- Carries a driverless truck's control units in the body, facing forward; 200 a year.
- Walls: two, 366 apart, with M6 threads at y 264, z 775 and 1,015 (y from the truck's front, z from the floor). Above z 900 they span only y 200–280.
- Units, width × height × depth, each with two M4 screws 12 closer than its width: computer 160 × 110 × 50, safety controller 120 × 64 × 55, network switch 96 × 64 × 35, converter 120 × 64 × 42, fuse box 100 × 40 × 35, sounder 88 × 60 × 30, precharge unit 88 × 28 × 30, two contactors 68 × 44 × 58.
- Circuit board 170 × 100 on six press-in M3 standoffs, spaced 79 and 88.
- About 4 kg in all, with vibration.
- Room: z 730–1,085; lift cylinders and yoke behind y 286. The truck's back is open until the rack is in; then a bulkhead closes it.
- Units are changed from the front.

One flat face, reached from the front, lets every unit be changed without taking out its neighbours. I bend a plate into a shallow channel: face at y 237, flanges running back to 278, 8 short of the cylinders.

It is 365 wide for a gap of 366, so it slides in; the M6 screws, put in from behind before the bulkhead goes on, then draw the flanges out to the walls. The 300 height, z 745 to 1,045, holds three rows: computer and board on top, the safety controller, switch and converter in the middle, and the power parts and sounder below.

The sheet is 4 mm S235. That isn't for the 4 kg; it gives the eighteen M4 threads more than five turns each, so no nuts are needed behind a face that can't be reached once the bulkhead is on. Six plain 4.2 holes take the standoffs.

Laser cutting places the holes, two bends finish the form, and the rack is zinc plated. The six outermost M4 holes, 166 to 169 from the middle, lie only 3.5 to 6.5 from where the bends begin; under 8, twice the sheet, bending would pull them out of round. So the laser only marks these six, and they are drilled 3.3 and tapped after bending.

CAD program (FreeCAD, mm):

```python
"""Controller rack. y runs from its own front face, which stands at the truck's y 237; z runs from the floor."""

import FreeCAD as App
import Part
from FreeCAD import Vector

BACK = (0, 1, 0)
SIDES = (-1, 1)
CLEAR = {3: 3.4, 4: 4.5, 5: 5.5, 6: 6.6, 8: 9, 10: 11, 12: 13.5, 16: 17.5}
WALL_X = 183
WALL_Y = (75, 280)
BAY_HALF = WALL_X - 0.5  # the rack goes in with play, and its screws draw the flanges out to the walls
RACK_Y, RACK_Z, RACK_T, RACK_SCREW_Y, RACK_SCREW_Z = 237, (745, 1045), 4, 264, (775, 1015)
COMPUTER, SAFETY, NETWORK = (-95, 980, 160, 110, 50), (-115, 875, 120, 64, 55), (0, 875, 96, 64, 35)
CONVERTER, FUSE, SPEAKER = (115, 875, 120, 64, 42), (25, 790, 100, 40, 35), (130, 810, 88, 60, 30)
PRECHARGE = (130, 762, 88, 28, 30)
CONTACTOR_X, CONTACTOR = (-138, -66), (790, 68, 44, 58)
BOARD_AT = (83, 985)
BOARD_HOLES = [(x, s * 44) for x in (-79, 0, 79) for s in SIDES]


def bends(shape, x, y):
    """The upright edges at x on both sides and at y."""
    return [e for e in shape.Edges
            if abs(abs(e.CenterOfMass.x) - x) < 1e-4 and abs(e.CenterOfMass.y - y) < 1e-4]


def holes(shape, points, way, d, depth):
    """Holes drilled from the points along way."""
    return shape.cut([Part.makeCylinder(d / 2, depth, Vector(*p), Vector(*way)) for p in points])


def ears(u, z, width):
    """Where the two screws of a cased unit stand."""
    return [(u + s * (width / 2 - 6), z) for s in SIDES]


RACK_UNITS = [COMPUTER, SAFETY, NETWORK, CONVERTER, FUSE, SPEAKER, PRECHARGE, *[(x, *CONTACTOR) for x in CONTACTOR_X]]
RACK_UNIT_SCREWS = [p for unit in RACK_UNITS for p in ears(*unit[:3])]

flange = WALL_Y[1] - 2 - RACK_Y
inner = BAY_HALF - RACK_T
bend_radius = 4
section = [(-BAY_HALF, flange), (-BAY_HALF, 0), (BAY_HALF, 0), (BAY_HALF, flange),
           (inner, flange), (inner, RACK_T), (-inner, RACK_T), (-inner, flange), (-BAY_HALF, flange)]
profile = Part.Face(Part.makePolygon([Vector(x, y, RACK_Z[0]) for x, y in section]))
rack = profile.extrude(Vector(0, 0, RACK_Z[1] - RACK_Z[0]))
rack = rack.makeFillet(bend_radius + RACK_T, bends(rack, BAY_HALF, 0))
rack = rack.makeFillet(bend_radius, bends(rack, inner, RACK_T))

for s in SIDES:
    rack = holes(rack, [(s * BAY_HALF, RACK_SCREW_Y - RACK_Y, z) for z in RACK_SCREW_Z], (-s, 0, 0), CLEAR[6], RACK_T)
rack = holes(rack, [(x, 0, z) for x, z in RACK_UNIT_SCREWS], BACK, 4, RACK_T)
rack = holes(rack, [(BOARD_AT[0] + x, 0, BOARD_AT[1] + z) for x, z in BOARD_HOLES], BACK, 4.2, RACK_T)

result = rack
Part.show(result)
```
